This cover closes a servo's gear room against dust and splashes, mounts the servo by M4 screws on 75 × 17.4 mm, and ends the output's travel. From the centre of its lower face, x toward the cable end, it holds an 8 × 16 × 4 mm bearing at x = 17.75 from z = 11.5 (586 N sideways) and two flanged bushes, 6 × 3.2 mm, at x = 0 and −15.75 with their faces at z = 11.2 (up to 480 N); a 4.4 mm pin head circles the output at 9.6 mm radius, z = 7.6 to 11.1, and must stop 105° to each side of the +x direction under 719 N. Gears up to 26.1 mm across turn at x = 0 and −15.75 up to z = 11.1 and at x = 17.75 up to z = 7.6, the arm sweeps above z = 17.5, the 65.8 × 30 mm deck below has lips 1.5 mm high, 2.5 mm screws rise to z = 6.7 at (±29.6, ±11.7), 1.7 mm screws go down at (8.9, ±12.3), and 20,000 are needed yearly.

Seats, lugs and mounting ears at many heights call for a moulding. PA6-GF30 is stiff enough for the bearing, and everything draws along z, the outer walls with 0.6° of draft.

Walls are 1.4 mm, which leaves the 26.1 mm wheels about 0.4 mm at the sides. The ears are 4 mm thick with slotted 5.4 mm holes, and a gusset stiffens each end. The bearing is pressed into a 15.96 mm seat in a boss 18.8 mm across.

The stops are the hardest spot. Each lug fills the wedge between the upper wheel, the wall and a screw column, and a pad ties it to the bearing's boss. Its round seat opens inward by 15°, so the pin pushes toward the wall, and its root has a 0.5 mm radius. The lug still has little reserve in a stall and must be tested.

The long screws form their thread in corner blocks over about 5 mm, twice their diameter.

The model, in build123d:

```python
"""Gear cover."""

import math
from collections import namedtuple
from build123d import *

BODY_L, BODY_W, CORNER_R = 65.8, 30, 2
COVER_Z = 39.9
SHOULDER_Z, PLATEAU_Z = 54.2, 55.5
DRAFT = 0.6  # of the mouldings, degrees
WALL = 1.4  # of cover and deck
LEAD_IN = 0.3
SCREW_X, SCREW_Y = 29.6, 11.7  # long screws
TOP_SCREW_X, TOP_SCREW_Y = 8.9, 12.3
Teeth = namedtuple("Teeth", "module count shift backlash angle", defaults=(0.025, 20))  # each tooth is thinned by its backlash
MOTOR_PINION, FIRST_WHEEL = Teeth(0.3, 17, 0.3, 0.05), Teeth(0.3, 86, -0.3, 0.05)
SMALL_PINION, LARGE_WHEEL = Teeth(0.5, 12, 0.4), Teeth(0.5, 51, -0.4)  # second and third mesh
THIRD_PINION, OUTPUT_WHEEL = Teeth(0.5, 20, 0.4), LARGE_WHEEL
MESHES = [(MOTOR_PINION, FIRST_WHEEL), (SMALL_PINION, LARGE_WHEEL), (SMALL_PINION, LARGE_WHEEL), (THIRD_PINION, OUTPUT_WHEEL)]
CENTRES = [pinion.module * (pinion.count + wheel.count) / 2 for pinion, wheel in MESHES]
FAR_X = -CENTRES[1]
OUTPUT_X = CENTRES[3]
WHEEL_ROOM_R = 13.45  # kept free round the middle pin
END_PLAY, GEAR_GAP = 0.1, 0.7  # at each thrust face, and between wheels that overlap; end play takes 0.4 of that gap at most
FIRST_Z, FIRST_FACE, SECOND_FACE, OUTPUT_FACE, THIRD_FACE = 37.1, 1.5, 2, 5.5, 2.8  # the wheels, from the lowest up
SECOND_Z = FIRST_Z + FIRST_FACE + GEAR_GAP
OUTPUT_Z = SECOND_Z + SECOND_FACE + GEAR_GAP
THIRD_WHEEL_Z = OUTPUT_Z + OUTPUT_FACE + GEAR_GAP
GEARS_TOP_Z = THIRD_WHEEL_Z + THIRD_FACE
Bush = namedtuple("Bush", "bore d h flange_d")
PIN_BUSH = Bush(3, 6, 3.2, 7)
BUSH_FLANGE_H = 0.3
BUSH_PRESS = 0.06
UPPER_BUSH_Z = GEARS_TOP_Z + END_PLAY
BUSH_SEAT_Z = UPPER_BUSH_Z + PIN_BUSH.h + END_PLAY
BEARING_D = 16
BEARING_H = 4
UPPER_BEARING_Z = UPPER_BUSH_Z + BUSH_FLANGE_H
RING_RELIEF = 0.3
COVER_RELIEF_D = 11.6
SEAT_D = BEARING_D - 0.04
STOP_R = 9.6
STOP_Z = OUTPUT_Z + OUTPUT_FACE
STOP_HEAD_D = 4.4
TRAVEL = 105  # degrees each way to the stops, which guard the sensor; the controller goes to 90
EARS_L, EAR_H, EAR_R = 81.6, 4, 2.2
MOUNT_X, MOUNT_Y, MOUNT_D, MOUNT_SLOT = 75, 17.4, 5.4, 2.5  # giant servo mounting pattern
GUSSET_W, GUSSET_H, GUSSET_TOE_X = 1.5, 3.4, 38.9
PLATEAU_R, PLATEAU_END_X, PLATEAU_BEVEL, PLATEAU_CORNER_R, PLATEAU_DRAFT = 14.1, -31.7, 2.2, 1, 8
SHOULDER_EDGE_R, PLATEAU_EDGE_R = 0.25, 0.35
BOSSES, BOSS_EDGE_R, SHAFT_HOLE_D = [(18, 56.2), (13.4, 57)], 0.2, 8.5  # diameter and top of each step
GROOVE_X, GROOVE_W, RECESS_DEPTH, TONGUE_X, TONGUE_R, TONGUE_ROOT_R = -3.7, 1.5, 0.4, -1.5, 4.1, 0.9
DIMPLE_D, DIMPLE_DEPTH, PIP_D, PIP_Z = 3, 0.3, 0.7, 55.4
LABEL_X = -15.2
LABEL_L = 16
LABEL_W = 23.2
LABEL_R = 1.2
NOTCH_D, TOP_SEAT_D, TOP_SEAT_Z = 4.2, 3.4, 53.9
CEILING_Z, VAULT_Z, VAULT_R, VAULT_END_X = 52.6, 53.5, 12.6, -26
COLUMN_R, TOP_HOLE_D, BLOCK_R, LONG_PILOT_D = 1.65, 2.1, 2.5, 2.2
BEARING_BOSS_R, BUSH_BOSS_R, RIB_W = 9.4, 4.4, 1.4
LUG_Z, LUG_W, LUG_FROM_R, LUG_TO_R, LUG_SEAT, LUG_SEAT_PLAY = STOP_Z + 0.4, 6, 8.4, 16, 1.5, 0.03  # end stops, with a round seat for the pin
LUG_LEAN, LUG_PAD, LUG_ROOT_R = 15, 2, 0.5  # the seat opens inward by its lean, and the pad reaches ahead of the lug
LIP_H = 1.5
LIP_HEADROOM = 0.25
FROM_LEFT = (Align.MIN, Align.CENTER)
CORNERS = [(i * SCREW_X, j * SCREW_Y) for i in (1, -1) for j in (-1, 1)]
TOP_SCREWS = [(TOP_SCREW_X, j * TOP_SCREW_Y) for j in (-1, 1)]


def levels(origin_z):
    """Sketch planes by their height in the product, for a piece whose origin lies at origin_z."""
    return lambda z: Plane.XY.offset(z - origin_z)


def half_section(corners):
    """A turned piece's half section in XZ, from (diameter, height) corners."""
    with BuildSketch(Plane.XZ, mode=Mode.PRIVATE) as section:
        with BuildLine():
            Polyline(*[(d / 2, z) for d, z in corners], close=True)
        make_face()
    return section.sketch


def sharp(sketch):
    """The vertices of a sketch in work at which its outline has a corner."""
    corners = []
    for vertex in sketch.vertices():
        ways = [edge.tangent_at(end) for edge in sketch.edges() for end in (0, 1) if (edge.position_at(end) - Vector(vertex)).length < 1e-5]
        if abs(ways[0].dot(ways[1])) < 0.999:
            corners.append(vertex)
    return corners


def corner_blocks(reach, radius):
    """The four corners of the case, from reach inside the long screws outward."""
    with BuildSketch(mode=Mode.PRIVATE) as blocks:
        with GridLocations(2 * (SCREW_X - reach) + BODY_W, 2 * (SCREW_Y - reach) + BODY_W, 2, 2):
            RectangleRounded(BODY_W, BODY_W, radius)
    return blocks.sketch


def side_tongues(radius):
    """Two tongues that reach from outside the long walls round the top screws."""
    with BuildSketch(mode=Mode.PRIVATE) as tongues:
        with Locations(*[(x, y + math.copysign(BODY_W / 2, y)) for x, y in TOP_SCREWS]):
            SlotCenterToCenter(BODY_W, 2 * radius, rotation=90)
    return tongues.sketch


def inset(by, radius):
    """The outline of the case, set in on all sides."""
    with BuildSketch(mode=Mode.PRIVATE) as outline:
        RectangleRounded(BODY_L - 2 * by, BODY_W - 2 * by, radius)
    return outline.sketch


def plateau(radius, end_x):
    """Round about the output and square at the motor end."""
    with BuildSketch(mode=Mode.PRIVATE) as outline:
        with Locations((end_x, 0)):
            Rectangle(OUTPUT_X - end_x, 2 * radius, align=FROM_LEFT)
        with Locations((OUTPUT_X, 0)):
            Circle(radius)
        fillet(outline.vertices().group_by(Axis.X)[0], PLATEAU_CORNER_R)
    return outline.sketch


def tongued(grow, root_r):
    """The motor end of the plateau with its round tongue, grown by so much."""
    with BuildSketch(mode=Mode.PRIVATE) as outline:
        with Locations((GROOVE_X + grow - BODY_W, 0)):
            Rectangle(BODY_W, BODY_W, align=FROM_LEFT)
        with Locations((TONGUE_X - BODY_W / 4, 0)):
            SlotCenterToCenter(BODY_W / 2, 2 * (TONGUE_R + grow))
        fillet([v for v in sharp(outline) if abs(v.Y) < BODY_W / 4], root_r)
    return outline.sketch


def stop_blocks(ahead=0):
    """What lies beyond each end of the stop pin's way, and so far ahead of it."""
    with BuildSketch(mode=Mode.PRIVATE) as blocks:
        with Locations(Location((OUTPUT_X, 0), TRAVEL)), Locations((LUG_FROM_R, STOP_HEAD_D / 2 - LUG_SEAT - ahead)):
            Rectangle(LUG_TO_R - LUG_FROM_R, LUG_W + ahead, align=(Align.MIN, Align.MIN))
        add(inset(WALL / 2, CORNER_R), mode=Mode.INTERSECT)
        mirror(about=Plane.XZ)
    return blocks.sketch


def stop_seats():
    """The pin's room in the lugs, in the cover's place. It opens inward, so that the pin bears toward the wall and not on the lug's thin tip."""
    with BuildPart(mode=Mode.PRIVATE) as seats:
        with BuildSketch(levels(COVER_Z)(LUG_Z)):
            with Locations(Location((OUTPUT_X, 0), TRAVEL)), Locations(Location((STOP_R, -LUG_SEAT_PLAY), -LUG_LEAN)), Locations((-STOP_HEAD_D / 2, 0)):
                SlotCenterToCenter(STOP_HEAD_D, STOP_HEAD_D + 2 * LUG_SEAT_PLAY)
        extrude(amount=UPPER_BEARING_Z - LUG_Z, taper=DRAFT)
        fillet(seats.faces().sort_by(Axis.Z)[-1].edges(), LUG_ROOT_R)
        mirror(about=Plane.XZ)
    return seats.part


at = levels(COVER_Z)
with BuildPart() as cover:
    # Body and slotted ears
    extrude(inset(0, CORNER_R), SHOULDER_Z - COVER_Z, taper=DRAFT)
    fillet(cover.faces().sort_by(Axis.Z)[-1].edges(), SHOULDER_EDGE_R)
    with BuildSketch():
        RectangleRounded(EARS_L, BODY_W, EAR_R)
        with GridLocations(MOUNT_X, MOUNT_Y, 2, 2):
            Circle(MOUNT_D / 2, mode=Mode.SUBTRACT)
        with GridLocations(MOUNT_X + MOUNT_D, MOUNT_Y, 2, 2):
            Rectangle(MOUNT_D, MOUNT_SLOT, mode=Mode.SUBTRACT)
    extrude(amount=EAR_H, taper=DRAFT)
    # Gussets: one ridge through the body, which stands out at both ends
    with BuildSketch(Plane.XY.offset(EAR_H)):
        Rectangle(2 * GUSSET_TOE_X, GUSSET_W)
    with BuildSketch(Plane.XY.offset(EAR_H + GUSSET_H)):
        Rectangle(BODY_L - 0.2, GUSSET_W - 0.15)
    loft()
    # Plateau, bevelled at the motor end, and the stepped boss round the shaft
    with BuildSketch(at(SHOULDER_Z)):
        add(plateau(PLATEAU_R, PLATEAU_END_X))
    extrude(amount=PLATEAU_Z - SHOULDER_Z, taper=PLATEAU_DRAFT)
    fillet(cover.faces().sort_by(Axis.Z)[-1].edges(), PLATEAU_EDGE_R)
    with BuildSketch(Plane.XZ), Locations((PLATEAU_END_X, SHOULDER_Z - COVER_Z)):
        Polygon((0, 0), (2 * PLATEAU_BEVEL, 2 * (PLATEAU_Z - SHOULDER_Z)), (0, 2 * (PLATEAU_Z - SHOULDER_Z)), align=None)
    extrude(amount=BODY_W / 2, both=True, mode=Mode.SUBTRACT)
    for diameter, top in BOSSES:
        with BuildSketch(at(PLATEAU_Z)), Locations((OUTPUT_X, 0)):
            Circle(diameter / 2)
        extrude(amount=top - PLATEAU_Z, taper=2)
        fillet(cover.faces().sort_by(Axis.Z)[-1].edges(), BOSS_EDGE_R)
    # Groove, label recess, and dimple with its pip
    with BuildSketch(at(PLATEAU_Z)):
        add(tongued(GROOVE_W, TONGUE_ROOT_R / 2))
        add(tongued(0, TONGUE_ROOT_R), mode=Mode.SUBTRACT)
        with Locations((LABEL_X, 0)):
            RectangleRounded(LABEL_L, LABEL_W, LABEL_R)
    extrude(amount=-RECESS_DEPTH, mode=Mode.SUBTRACT)
    dimple_r = (DIMPLE_D**2 / 4 + DIMPLE_DEPTH**2) / (2 * DIMPLE_DEPTH)
    with Locations((0, 0, PLATEAU_Z - COVER_Z - DIMPLE_DEPTH + dimple_r)):
        Sphere(dimple_r, rotation=(90, 0, 0), mode=Mode.SUBTRACT)
    with BuildSketch(at(PIP_Z)):
        Circle(PIP_D / 2)
    extrude(amount=-DIMPLE_DEPTH, taper=-20)
    # Notches and seats of the top screws
    with BuildSketch(at(SHOULDER_Z)):
        add(side_tongues(NOTCH_D / 2))
    extrude(amount=PLATEAU_Z - SHOULDER_Z, mode=Mode.SUBTRACT)
    with BuildSketch(at(SHOULDER_Z)), Locations(*TOP_SCREWS):
        Circle(TOP_SEAT_D / 2)
    extrude(amount=TOP_SEAT_Z - SHOULDER_Z, mode=Mode.SUBTRACT)
    # Gear room between screw columns, with a rebate for the deck's lips and a vault under the plateau
    with BuildSketch() as room:
        add(inset(WALL, CORNER_R - WALL))
        add(side_tongues(COLUMN_R), mode=Mode.SUBTRACT)
    extrude(amount=LIP_H + LIP_HEADROOM, taper=DRAFT, mode=Mode.SUBTRACT)
    with BuildSketch():
        add(room.sketch)
        add(corner_blocks(BLOCK_R, BLOCK_R), mode=Mode.SUBTRACT)
    extrude(amount=CEILING_Z - COVER_Z, taper=DRAFT, mode=Mode.SUBTRACT)
    with BuildSketch(at(CEILING_Z)):
        add(plateau(VAULT_R, VAULT_END_X))
        add(side_tongues(NOTCH_D / 2 + 1), mode=Mode.SUBTRACT)
        Rectangle(2 * OUTPUT_X, RIB_W, mode=Mode.SUBTRACT)
        Rectangle(BODY_L / 2, RIB_W, align=(Align.MAX, Align.CENTER), mode=Mode.SUBTRACT)
    extrude(amount=VAULT_Z - CEILING_Z, mode=Mode.SUBTRACT)
    # Bosses of bearing and bushes
    with BuildSketch(at(VAULT_Z)), Locations((OUTPUT_X, 0)):
        Circle(BEARING_BOSS_R)
    extrude(amount=UPPER_BEARING_Z - VAULT_Z)
    with BuildSketch(at(VAULT_Z)), Locations((0, 0), (FAR_X, 0)):
        Circle(BUSH_BOSS_R)
    extrude(amount=UPPER_BUSH_Z + BUSH_FLANGE_H - VAULT_Z)
    # Two lugs end the travel; each fills the wedge between third wheel, wall and screw column, on a pad from the bearing's boss to the wall
    with BuildSketch(at(LUG_Z)):
        add(stop_blocks())
        Circle(WHEEL_ROOM_R, mode=Mode.SUBTRACT)
    extrude(amount=VAULT_Z - LUG_Z, taper=-DRAFT)
    with BuildSketch(at(UPPER_BEARING_Z)):
        add(stop_blocks(LUG_PAD))
    extrude(amount=VAULT_Z - UPPER_BEARING_Z)
    add(stop_seats(), mode=Mode.SUBTRACT)
    # Bearing seat, shaft hole, bush seats and screw holes
    ledge, top = BEARING_H, BOSSES[-1][1] - UPPER_BEARING_Z
    seat = half_section([(0, 0), (SEAT_D + 2 * LEAD_IN, 0), (SEAT_D, LEAD_IN), (SEAT_D, ledge), (COVER_RELIEF_D, ledge),
                         (COVER_RELIEF_D, ledge + RING_RELIEF), (SHAFT_HOLE_D, ledge + RING_RELIEF), (SHAFT_HOLE_D, top), (0, top)])
    with Locations((OUTPUT_X, 0, UPPER_BEARING_Z - COVER_Z)):
        add(revolve(seat, Axis.Z, mode=Mode.PRIVATE), mode=Mode.SUBTRACT)
    with BuildSketch(at(UPPER_BUSH_Z)), Locations((0, 0), (FAR_X, 0)):
        Circle((PIN_BUSH.d - BUSH_PRESS) / 2)
    extrude(amount=BUSH_SEAT_Z - UPPER_BUSH_Z, mode=Mode.SUBTRACT)
    with BuildSketch(at(COVER_Z + LIP_H)), Locations(*CORNERS):
        Circle(LONG_PILOT_D / 2)
    extrude(amount=CEILING_Z - COVER_Z - LIP_H, taper=DRAFT, mode=Mode.SUBTRACT)
    with BuildSketch(), Locations(*TOP_SCREWS):
        Circle(TOP_HOLE_D / 2)
    extrude(amount=TOP_SEAT_Z - COVER_Z, taper=DRAFT, mode=Mode.SUBTRACT)

result = cover.part
```
